A compound gear in a servo has to turn above the motor's pinion, whose cover stands right on its axis. Heights are from the gear deck, distances from this gear's axis.

- Pin: 1.5 mm, fixed, on a post of radius 1.9 that ends at 5.5. Below the post, a cover of radius 3.3 rises to 3.2.
- Upper stop: a boss 3.2 across, at 11.5.
- Driven from 9.45 away: 10 teeth, module 0.3, 20°, shift +0.4, height 1.55 to 4.5, above a wheel that reaches under this gear and ends at 1.55.
- Drives a gear on that same axis: 32 teeth, module 0.45, 25°, shift -0.25, height 8.85 to 11.35. Its lower part, radius 3.72, runs from 4.55 to 8.85.
- Case walls: radius 8.4.
- Output torque 74 mN m at stall, reversing; 483 rpm; damp.
- Teeth true to the bore within 0.04 mm.
- 60,000 a year.

The driving teeth are low and the driven ones high, with the cover between them on the axis. A plain gear would hit it, so this one is shaped like a hat: a 53-tooth wheel as its brim, a hollow crown 10.2 mm across, and a 10-tooth pinion on top. The hollow is 7.4 mm wide and clears the cover by 0.4 mm.

With the bore in the crown only, the gear would have 4.7 mm to stand on. A hub inside reaches down to the post and makes it 5.8 mm, nearly four pin diameters, which limits tilt.

The pinion's teeth carry 74 / 2.25 = 33 N on 2.5 mm of module 0.45, about 53 MPa at the root. That calls for glass-filled nylon. The crown's wall is 1.5 mm and its roof 1.4 mm.

It is injection moulded, then reamed to 1.53 mm. A dimple in the underside keeps the gate's stub away from the wheel below.

The model, in CadQuery:

```python
"""Second gear. Its origin is on its axis at the wheel's underside, 2.05 mm above the gear deck.

The constants that end in _Z are heights from the servo's underside, with the deck at 21.8.
"""

import math
import cadquery as cq

LEAD_IN = 0.3
INSIDE_R = 0.3
MESH_2 = (0.3, 10, 53, 0.4, 20, 0.15)
MESH_3 = (0.45, 10, 32, 0.25, 25, 0.1)
ROOT_ROUND = 0.4  # height of the round root, in modules
DECK_Z = 21.8
GEAR_GAP = 0.5
FACE_PLAY = 0.05
WHEEL_1_W = 1
WHEEL_2_W = 2
WHEEL_3_W = 2.5
PINION_2_W = 3.3
PINION_3_W = 4.3
PIN_D = 1.5
BORE_CHAMFER = 0.15
RUN_PLAY = 0.03
HOOD_POST_Z = 27.3
HAT_IN_R, HAT_OUT_R, HAT_ROOF, HAT_HUB_R = 3.7, 5.1, 1.4, 1.8
DIMPLE_D, DIMPLE_DEPTH, GEAR_2_GATE_R = 1.6, 0.35, 5  # the gates' stubs lie sunk, off the working faces
GEAR_1_Z = DECK_Z + GEAR_GAP + FACE_PLAY
GEAR_2_Z = GEAR_1_Z + WHEEL_1_W + GEAR_GAP
GEAR_3_Z = GEAR_2_Z + WHEEL_2_W + GEAR_GAP
GEAR_TOP_Z = GEAR_3_Z + PINION_3_W + WHEEL_3_W


def level(z):
    return cq.Workplane("XY", origin=(0, 0, z))


def polar(r, angle):
    return r * math.cos(math.radians(angle)), r * math.sin(math.radians(angle))


def circles_at(body, *heights):
    """The whole circles at the heights."""
    return body.edges().filter(
        lambda edge: edge.geomType() == "CIRCLE" and edge.IsClosed() and any(abs(edge.Center().z - z) < 1e-4 for z in heights)
    )


def tip_radius(module, teeth, shift):
    return module * (teeth / 2 + 1 + shift)


def gear_outline(plane, module, teeth, shift, pressure_angle, backlash, phase):
    """Involute spur teeth, 2.25 modules deep, with round roots; one is centred at the angle phase."""
    alpha = math.radians(pressure_angle)
    base_r, tip_r = module * teeth / 2 * math.cos(alpha), tip_radius(module, teeth, shift)
    root_r = tip_r - 2.25 * module
    foot_r = root_r + ROOT_ROUND * module
    half_at_base = (math.pi / 2 + 2 * shift * math.tan(alpha) - backlash) / teeth + math.tan(alpha) - alpha
    first, last = (math.sqrt(max((r / base_r) ** 2 - 1, 0)) for r in (foot_r, tip_r))
    rolls = [first + (last - first) * math.sqrt(k / 4) for k in range(5)]
    flank = [(base_r * math.hypot(1, t), math.degrees(half_at_base - t + math.atan(t))) for t in rolls]
    if foot_r < base_r:
        flank = [(foot_r, flank[0][1]), *flank]
    step = 360 / teeth
    outline = plane.moveTo(*polar(foot_r, phase - flank[0][1]))
    for k in range(teeth):
        mid = phase + k * step
        rising = [polar(r, mid - half) for r, half in flank]
        falling = [polar(r, mid + half) for r, half in reversed(flank)]
        outline = (
            outline.spline(rising[1:], includeCurrent=True)
            .threePointArc(polar(tip_r, mid), falling[0])
            .spline(falling[1:], includeCurrent=True)
            .threePointArc(polar(root_r, mid + step / 2), polar(foot_r, mid + step - flank[0][1]))
        )
    return outline.close()


def pinion_outline(plane, mesh, toward):
    """The pinion of a mesh, with a tooth toward its wheel."""
    module, teeth, _, shift, pressure_angle, _ = mesh
    return gear_outline(plane, module, teeth, shift, pressure_angle, 0, toward)


def wheel_outline(plane, mesh, toward):
    """The wheel of a mesh, with a gap toward its pinion."""
    module, _, teeth, shift, pressure_angle, backlash = mesh
    return gear_outline(plane, module, teeth, -shift, pressure_angle, backlash, toward + 180 / teeth)


def cone(bottom_r, top_r, height, base=(0, 0, 0)):
    return cq.Workplane(obj=cq.Solid.makeCone(bottom_r, top_r, height, cq.Vector(*base)))


def pin_bore(bottom, top):
    """A gear's reamed bore, with a lead-in at the end that goes onto the pin."""
    r = (PIN_D + RUN_PLAY) / 2
    return (
        cq.Workplane("XZ")
        .polyline([(0, bottom), (r + LEAD_IN, bottom), (r, bottom + LEAD_IN), (r, top - BORE_CHAMFER), (r + BORE_CHAMFER, top), (0, top)])
        .close()
        .revolve(360, (0, 0), (0, 1))
    )


height, hub_z = GEAR_TOP_Z - GEAR_2_Z, HOOD_POST_Z + FACE_PLAY - GEAR_2_Z
crown = height - PINION_2_W
inside = crown - HAT_ROOF

hat = cone(HAT_OUT_R, HAT_OUT_R - 0.1, crown - WHEEL_2_W, (0, 0, WHEEL_2_W)).faces(">Z").edges().fillet(INSIDE_R)
gear = (
    wheel_outline(level(0), MESH_2, 90)
    .extrude(WHEEL_2_W)
    .union(hat)
    .union(pinion_outline(level(crown), MESH_3, 90).extrude(PINION_2_W))
    .cut(cone(HAT_IN_R, HAT_IN_R - 0.2, inside))
    .union(cone(HAT_HUB_R - 0.1, HAT_HUB_R, inside - hub_z, (0, 0, hub_z)))
)
gear = circles_at(gear, inside, WHEEL_2_W).fillet(INSIDE_R)
gear = gear.cut(pin_bore(hub_z, height))
gear = gear.cut(cone(DIMPLE_D / 2, DIMPLE_D / 2 - 0.1, DIMPLE_DEPTH, (GEAR_2_GATE_R, 0, 0)))  # dimple for the gate

result = gear
```
